Two lugs on top of a magnet bridge let a pair of cranked shafts raise it. Each takes half of 5 kN, upward. Datum is the bridge's top face below the crank pin's level position.

The pin is 8 mm across and lies crosswise, 28 mm up. As the shaft turns, the pin moves 0.7 mm forward relative to the bridge. The shaft, 14 mm across, runs parallel to it, 18 mm in front and up to 5 mm higher or lower. Cranks hold the pin on both sides, with 26 mm between them.

The shafts arrive as a finished unit with their pins fitted: lowered in front of the lugs, then pushed 12.6 mm rearward. Below, the lug passes an opening in the deck, 23 mm along the travel and 64 mm across, with its middle 1 mm behind the datum. The bridge is steel and may be tapped. Make it for 160 a year and a damp tank.

Because the pins come in from the front, the lug has a slot open to the front instead of a hole. The slot is 8.08 mm high, so the pin can slide its 0.7 mm but has little play in height.

The open slot makes a hook, and its back is the weak place. That web is 6 mm thick and 25 mm wide. With 2.5 kN acting 8.7 mm from its middle, bending gives 145 MPa and tension 17 MPa, 162 MPa in all. 6061-T6 bears that with a factor of about 1.5.

The body is 25 mm wide, which leaves 0.5 mm to each crank, and 20 mm long, which clears the shaft by 2 mm. An 8 mm foot spreads to 60 mm and takes an M6 screw on each side. The lug is milled from the slot's open side, tumbled and anodised.

CAD program (FreeCAD, mm):

```python
"""Lift lug. x points to the rear and z up; the brief's datum lies at x = -1, y = 0, z = 80."""

import FreeCAD as App
import Part
from FreeCAD import Vector

X, Y, Z = Vector(1, 0, 0), Vector(0, 1, 0), Vector(0, 0, 1)
SIDES = (-1, 1)  # left, right


def even(half):
    """An outline from its half on +x."""
    return [*half, *((-c[0], *c[1:]) for c in reversed(half))]


CLEARANCE = {3: 3.4, 4: 4.5, 5: 5.5, 6: 6.6, 8: 9, 10: 11, 12: 13.5}
YOKE_Z = (48, 80)
LIFT = 10
ROCK_Z = 113
LUG_LENGTH, LUG_Y, LUG_FOOT_Y, LUG_FOOT = 20, 12.5, 30, 8
LUG_SEATS = [Vector(0, s * 22, YOKE_Z[1] + LUG_FOOT) for s in SIDES]


def clearance(seats, size, grip):
    """Clearance hole for a screw."""
    return [Part.makeCylinder(CLEARANCE[size] / 2, grip, seat, -Z) for seat in seats]


low, pin = YOKE_Z[1], ROCK_Z - LIFT / 2

# Corners (y, z) or (y, z, radius)
corners = even([(LUG_FOOT_Y, low), (LUG_FOOT_Y, low + LUG_FOOT, 1), (LUG_Y, low + LUG_FOOT, 3.2), (LUG_Y, pin + 13, 2)])
points = [Vector(-LUG_LENGTH / 2, c[0], c[1]) for c in corners]
part = Part.Face(Part.makePolygon(points + points[:1])).extrude(X * LUG_LENGTH)
for y, z, *radius in corners:
    if radius:
        middle = Vector(0, y, z)
        edges = [e for e in part.Edges if e.CenterOfMass.distanceToPoint(middle) < 1e-3]
        part = part.makeFillet(radius[0], edges)

slot = Part.makeBox(LUG_LENGTH / 2 + 4, 2 * LUG_FOOT_Y, 2 * 4.04, Vector(-LUG_LENGTH / 2, -LUG_FOOT_Y, pin - 4.04))
part = part.cut(slot)
for hole in clearance(LUG_SEATS, 6, LUG_FOOT):
    part = part.cut(hole)

result = part
Part.show(result)
```
